Design the foot of a six-axis robot arm. It bolts to a column and carries the first joint. Heights are from its underside, angles about the arm's axis.

- Column: 200 mm across, four M10 threads on a 176 mm circle at 45°, 135° and so on; two 6 mm pins on that circle at 0° and 180°, 6 mm proud.
- First joint: a downward cup, 136 mm outside (138 mm over the rubber band that covers its screws), 124 mm bore, 14.3 mm deep, its rim at 62 mm. Ten M5 clearance holes lie 6.85 mm above the rim, evenly spaced from 18°; a slot at 0° takes a 4 mm dowel.
- Cable socket at 90°: M20 × 1.5 stem, hexagon 27 mm, axis at 34 mm, seated 80 mm from the arm's axis. Its leads rise through the middle.
- Worst load: 600 N m, tilting or twisting, in a power-failure stop.
- Tools must reach the four bolts from above.
- 40 a year, in wood dust.

Nearly everything here is round about one axis, so the base is turned from thick 6061-T6 tube. A casting would need a pattern and still be machined at both ends.

A 16 mm rim, 200 mm across, takes the bolts. Above it the outside narrows as a cone to 142 mm at the joint. The bore narrows too, from 130 to 108 mm, and leaves room for the leads.

On top stands a spigot, 123.9 mm across and 14 mm long, with an 8 mm wall for ten M5 threads. Tilting loads the worst screw with 4 × 600 / (10 × 0.124) = 1.9 kN in shear. A reamed 4 mm hole takes the dowel that sets the joint's angle.

Four 30 mm wide scallops are milled into the cone, so that bolt heads and key go straight down. About 12 mm of wall stays behind them. A milled flat seats the socket, whose M20 thread opens into the bore.

CAD program (build123d, mm):

```python
"""Base."""

import math
from collections import defaultdict, namedtuple
from dataclasses import dataclass
from build123d import *

SPIGOT_SLIP = 0.1
LEAD = 0.5
AIR_THREAD, PIPE_THREAD = 9.7, 42  # ISO 7 R 1/8, and G 1 1/4
PITCH = {2: 0.4, 2.5: 0.45, 3: 0.5, 4: 0.7, 5: 0.8, 6: 1, 8: 1.25, AIR_THREAD: 0.907, 10: 1.5, 12: 1.75, 20: 1.5, 25: 1.5, PIPE_THREAD: 2.309, 50: 1.5}
CLEAR = {2.5: 2.9, 3: 3.4, 4: 4.5, 5: 5.5, 6: 6.6, 8: 9, 10: 11}
SUNK_BELOW = 0.25  # countersunk heads lie this far under the surface
BEARINGS = {"6805": (25, 37, 7, 28.8), "6803": (17, 26, 5, 19.9), "6001": (12, 28, 8, 17.1)}  # bore, outside, width, over the inner ring
SNAP = 1
SEAL_SECTION = 2.5
KEY_PIN = 4
SHOULDER_HEIGHT = 165
Coupling = namedtuple("Coupling", "d neck seat bore band length screw screw_length count")
LARGE_PORT = Coupling(138, 136, 124, 108, 14, 14, 5, 12, 10)  # spigots and screws
Kit = namedtuple("Kit", "name bearing tube tube_wall tube_seal tube_bush end flats rotor_seat plate solenoid solenoid_length stud pin pin_r star spoke clutch disc spring "
                        "ring ring_poles output_ring output_sensor_r board post post_r wire bush lead_angle power_plugs pole_pitches roof")
BIG_KIT = Kit("Arm", "6805", tube=16, tube_wall=1, tube_seal=22, tube_bush=(18, 10), end=23, flats=21, rotor_seat=30, plate=4,
              solenoid=14, solenoid_length=11, stud=6, pin=4, pin_r=29, star=2, spoke=(8, 3), clutch=35, disc=1.5, spring=3,
              ring=41, ring_poles=28, output_ring=28, output_sensor_r=13.25,
              board=82, post=3, post_r=37, wire=2.5, bush=6.5, lead_angle=90, power_plugs=(38, 16), pole_pitches=(11, 11), roof=3)
STAR_GAP = 1
FACING = 0.5
CLUTCH_SHIM = 0.5
ENCODER = 6
ENCODER_HUB = 2


@dataclass(eq=False)
class JointSize:
    """One size of joint. Its z runs from the housing's output end to the cap, its x toward the side port."""

    name: str
    d: float  # barrel
    wall: float
    centre: float  # height of the side port's axis
    top: float
    crown: float  # across the cap's rim
    crown_length: float
    disc: float  # across the cap's face
    rim: tuple  # the slanted rim lies this far under the top: at the port, opposite it
    blend: float
    shoulder: float  # from the axis to the port's shoulder
    port: Coupling
    output: Coupling
    gap: float  # width of the dark sealing ring
    track: float  # on which the joint's lip seal runs
    cap_r: float
    cap_angles: tuple
    cap_seat: float
    gear: int  # catalogue size of the strain wave gear
    ratio: int
    gear_z: float
    gear_d: float
    gear_flange: float
    nose_d: float
    nose_length: float
    hub_d: float
    spline_d: float
    pilot_d: float
    tilting: float  # what the output bearing may carry, N m
    gear_screws: tuple  # thread, length, circle, count
    head_z: float  # where their heads bear
    output_screws: tuple
    ledge: float
    ledge_d: float
    case_d: float
    stator_d: float
    rotor_d: float
    stack: float
    winding: float
    slip: float  # torque at which the brake's clutch slips, N m: twice what holds the payload, and under the gear's momentary limit
    kit: Kit
    board: str

    def __post_init__(self):
        self.journal, self.seat, self.width, self.inner_ring = BEARINGS[self.kit.bearing]
        self.race_top = self.gear_z + self.nose_length / 2
        self.gear_top = self.gear_z + self.nose_length + self.gear_flange
        self.cam_z = self.gear_top - self.gear_flange
        self.ledge_z = self.gear_top + self.kit.plate
        self.spring_z = self.gear_top + 3.5
        self.front_z = self.spring_z + 1
        self.floor_z = self.spring_z + self.width
        self.stator_z = self.floor_z + 1 + self.winding
        self.case_top = self.stator_z + self.stack + self.winding + 3
        self.lead_z = self.stator_z + self.stack + 2.5
        self.rear_z = self.case_top - 2
        self.rear_top = self.rear_z + self.width
        self.shield_top = self.case_top + self.kit.plate
        self.star_z = self.shield_top + self.kit.solenoid_length + STAR_GAP
        self.clutch_z = self.star_z - FACING - 2 * self.kit.disc - self.kit.spring - CLUTCH_SHIM
        self.encoder_z = self.star_z + self.kit.star + FACING + self.kit.disc + SNAP
        self.shaft_top = self.encoder_z + ENCODER_HUB
        self.board_z = self.encoder_z + ENCODER + 2
        self.cup_z = -self.gap - self.output.band
        self.seal_d = self.track + 2 * SEAL_SECTION


LARGE = JointSize(
    "Shoulder", d=146, wall=4.5, centre=85, top=173, crown=136, crown_length=60, disc=118, rim=(13, 52), blend=4.5, shoulder=78, port=LARGE_PORT, output=LARGE_PORT,
    gap=4, track=135, cap_r=61, cap_angles=(45, 135, 225, 315), cap_seat=5,
    gear=32, ratio=120, gear_z=6, gear_d=138, gear_flange=12, nose_d=113, nose_length=45, hub_d=106, spline_d=81, pilot_d=90, tilting=580,
    gear_screws=(6, 65, 125, 12), head_z=15, output_screws=(8, 25, 70, 8), ledge=14, ledge_d=110,
    case_d=100, stator_d=85, rotor_d=52, stack=27, winding=6, slip=5.0, kit=BIG_KIT, board="Arm drive board")
BASE_D, BASE_RIM, BASE_CIRCLE, BASE_POCKET, BASE_BORE, BASE_SOCKET_Z, BASE_FLAT = 200, 16, 176, 30, 130, 34, 80
BASE_TOP = SHOULDER_HEIGHT - LARGE.centre + LARGE.cup_z
UP = (0, 0, 1)
DOWN = (0, 0, -1)
FRONT = (0, -1, 0)
Drilling = namedtuple("Drilling", "at way d depth kind sink fine", defaults=("", 0, 0))


def polar(r, angle, z=0):
    return (r * math.cos(math.radians(angle)), r * math.sin(math.radians(angle)), z)


def spaced(count):
    """Even angles that straddle the x axis."""
    return [(k + 0.5) * 360 / count for k in range(count)]


def circle(d, count, z):
    return [polar(d / 2, a, z) for a in spaced(count)]


def tapped(spots, way, thread, depth):
    return [Drilling(at, way, thread, depth, "tap") for at in spots]


def through(spots, way, thread, depth, sunk=0):
    return [Drilling(at, way, CLEAR[thread], depth + 0.5, "", sunk and sunk * thread + 2 * SUNK_BELOW) for at in spots]


def drill(holes):
    """Cuts drilled, tapped and countersunk holes into the part that is being built."""
    kinds = defaultdict(list)
    for hole in holes:
        kinds[hole[2:]].append(Plane(hole.at, z_dir=hole.way))
    for (d, depth, kind, sink, fine), mouths in kinds.items():
        pitch = fine or PITCH[d] if kind == "tap" else 0
        core, deep = d - pitch, depth + 2 * pitch
        mouth = [(0, -0.2), (sink / 2 + 0.2, -0.2), (d / 2, (sink - d) / 2)] if sink else [(0, 0), (d / 2, 0)]
        runout = [(core / 2, depth), (core / 2, deep)] if kind == "tap" else []
        tool = Solid.revolve(half_section([*mouth, (d / 2, depth), *runout, (0, deep + 0.3 * core)]).face(), 360, Axis.Z)
        with Locations(*mouths):
            add(tool, rotation=(0, 0, 45), mode=Mode.SUBTRACT)


def corners(profile):
    """A turned profile of (r, z, chamfer, radius of the arc that leads there), with its chamfers worked out: (r, z, radius)."""
    points = []
    for before, (r, z, *more), after in zip([profile[-1], *profile], profile, [*profile[1:], profile[0]]):
        edge, radius = (*more, 0, 0)[:2]
        for other in (before, after) if edge else ():
            share = edge / math.dist((r, z), other[:2])
            points.append((r + (other[0] - r) * share, z + (other[1] - z) * share, 0))
        if not edge:
            points.append((r, z, radius))
    return points


def half_section(profile):
    """The sketch of a turned profile, to revolve about z."""
    points = corners(profile)
    with BuildSketch(Plane.XZ) as sketch:
        with BuildLine():
            for (r0, z0, _), (r1, z1, radius) in zip(points, [*points[1:], points[0]]):
                RadiusArc((r0, z0), (r1, z1), radius) if radius else Line((r0, z0), (r1, z1))
        make_face()
    return sketch.sketch


def level(z):
    return Plane.XY.offset(z)


def coupling_spots(c, shoulder, r):
    """Where a coupling's screws cross radius r, and the way they point; the plane lies on the shoulder and looks along the spigot."""
    out = lambda a, radius: shoulder.from_local_coords(polar(radius, a, c.band / 2 - 0.15))
    return [(tuple(out(a, r)), tuple(out(a, 0) - out(a, 1))) for a in spaced(c.count)]


def key_spot(c, r):
    """Where a coupling's dowel crosses radius r: on the x axis, between two screws."""
    return (r, 0, c.band / 2)


def spigot_holes(c, shoulder):
    wall = (c.seat - c.bore) / 2
    return [*[Drilling(at, way, c.screw, wall + 2 * PITCH[c.screw], "tap") for at, way in coupling_spots(c, shoulder, c.seat / 2)],
            Drilling(tuple(shoulder.from_local_coords(key_spot(c, c.seat / 2))), tuple(-shoulder.x_dir), KEY_PIN, wall + 1.5, "ream")]


def base_profile():
    c, top = LARGE_PORT, BASE_TOP + LARGE_PORT.length
    return [(c.bore / 2, BASE_TOP - 6), (BASE_BORE / 2, BASE_RIM), (BASE_BORE / 2, 0, 1), (BASE_D / 2, 0, 1), (BASE_D / 2, BASE_RIM), (c.d / 2 + 2, BASE_TOP),
            ((c.seat - SPIGOT_SLIP) / 2, BASE_TOP), ((c.seat - SPIGOT_SLIP) / 2, top, LEAD), (c.bore / 2, top, LEAD)]


def base_dowels(z):
    return [(x, 0, z) for x in (-BASE_CIRCLE / 2, BASE_CIRCLE / 2)]


def base_holes():
    return [*through(circle(BASE_CIRCLE, 4, BASE_RIM), DOWN, 10, BASE_RIM), *spigot_holes(LARGE_PORT, level(BASE_TOP)),
            *[Drilling(at, UP, 6.1, 8) for at in base_dowels(0)], *tapped([(0, BASE_FLAT, BASE_SOCKET_Z)], FRONT, 20, 24)]


def base_pockets():
    with BuildSketch(level(BASE_RIM)) as sketch:
        with PolarLocations(BASE_CIRCLE / 2 + 4 + BASE_POCKET / 2, 4, 45):  # scallops for the four bolts
            SlotCenterToCenter(BASE_POCKET, BASE_POCKET)
        with Locations((0, BASE_FLAT)):  # flat for the arm cable's socket
            RectangleRounded(52, 50, 11, align=(Align.CENTER, Align.MIN))
    return sketch.sketch


with BuildPart() as part:
    revolve(half_section(base_profile()), Axis.Z)
    extrude(base_pockets(), BASE_TOP, mode=Mode.SUBTRACT)
    drill(base_holes())

result = part.part
```
